The ceiling of our air shower is the 1 mm floor of a folded steel tray, weakened by a long lamp opening. Two stiffeners, one along each side of the lamp, must keep it from sagging more than 1 mm.

Datum: tray centre, x across, y along the lamp.

- The tray is 1,000 mm long in y, with upright sides at both ends. Lips at their tops leave 950 mm free, and the part has to go in from above.
- The lamp's screw tips reach x = 66. Cable ribs, which run crosswise, begin at x = 130. The part lies between them, on the ceiling's upper face; the other one is placed likewise at negative x.

Load on each, spread along it: 0.37 x 1.0 x 0.001 x 7,850 x 9.81 = 28 N of ceiling, 4 N for half the lamp, and 8 N allowed for cables and their ribs, 40 N in all.

Dry indoor space, 18 to 26 °C. Four per tunnel make 800 a year.

Sag decides this part, since 40 N hardly stresses it. A top-hat section puts metal far from the ceiling sheet and still has two flat brims to weld down. It is laser-cut and folded from 1.0 mm DC01, then welded in and powder-coated with the tray.

At 16 mm high and 30 mm wide the section has a stiffness of about 3,600 mm4. With its own 6 N it sags 5 x 46 x 1,000³ / (384 x 210,000 x 3,600) = 0.8 mm over the full 1,000 mm, leaving out the stiffness that the ceiling sheet adds. At 12 mm high the same sum gives 1.5 mm, which is too much.

The joist stops 30 mm short of the tray's sides, so the sheet alone carries its ends there. A 54 mm strip of sheet, with 4.5 mm4 and taken as hinged at the side, adds 23 x 30³ / (3 x 210,000 x 4.5) = 0.2 mm. The same strip, welded under the brims, raises the joist's stiffness to about 6,200 mm4 and cuts its 0.8 mm to 0.5 mm, so the ceiling sags 0.7 mm in all. Counted the same way, a joist 12 mm high has about 3,300 mm4, and the ceiling sags 0.9 + 0.2 = 1.1 mm, still too much.

With 12 mm brims the joist is 54 mm wide overall. Centred at x = 100 it clears the lamp's screws by 7 mm and the cable ribs by 3 mm. The length of 940 mm drops between the tray's lips with 5 mm to spare at each end, and runs well past the lamp's opening.

CAD program (FreeCAD, mm):

```python
"""Ceiling joist, drawn about its own middle: x runs along it, which is y in the tray, and z = 0 is the ceiling's upper face."""

import FreeCAD as App
import Part
from FreeCAD import Vector

SHEET = 1.0
RIB_W = 30
RIB_BRIM = 12
JOIST_L = 940
JOIST_H = 16


def edges_at(shape, points):
    """The edges of shape that have their middle at one of the points."""
    return [e for e in shape.Edges if any(e.CenterOfMass.distanceToPoint(p) < 1e-4 for p in points)]


def top_hat(wide, high, brim, t, length):
    """A top hat strip along x, centred on the origin, with inside radius t at the folds."""
    side = wide / 2 - t
    end = wide / 2 + brim
    under = [Vector(0, y, z) for y, z in
             [(-end, 0), (-side, 0), (-side, high - t), (side, high - t), (side, 0), (end, 0)]]
    over = [Vector(0, y, z) for y, z in
            [(-end, t), (-wide / 2, t), (-wide / 2, high), (wide / 2, high), (wide / 2, t), (end, t)]]

    section = Part.Face(Part.makePolygon(under + over[::-1] + under[:1]))
    strip = section.translated(Vector(-length / 2, 0, 0)).extrude(Vector(length, 0, 0))

    inside = [over[1], under[2], under[3], over[4]]
    outside = [under[1], over[2], over[3], under[4]]
    strip = strip.makeFillet(t, edges_at(strip, inside))
    return strip.makeFillet(2 * t, edges_at(strip, outside))


length = JOIST_L
high = JOIST_H
t = SHEET

rib = top_hat(RIB_W, high, RIB_BRIM, t, length)

result = rib
Part.show(result)
```
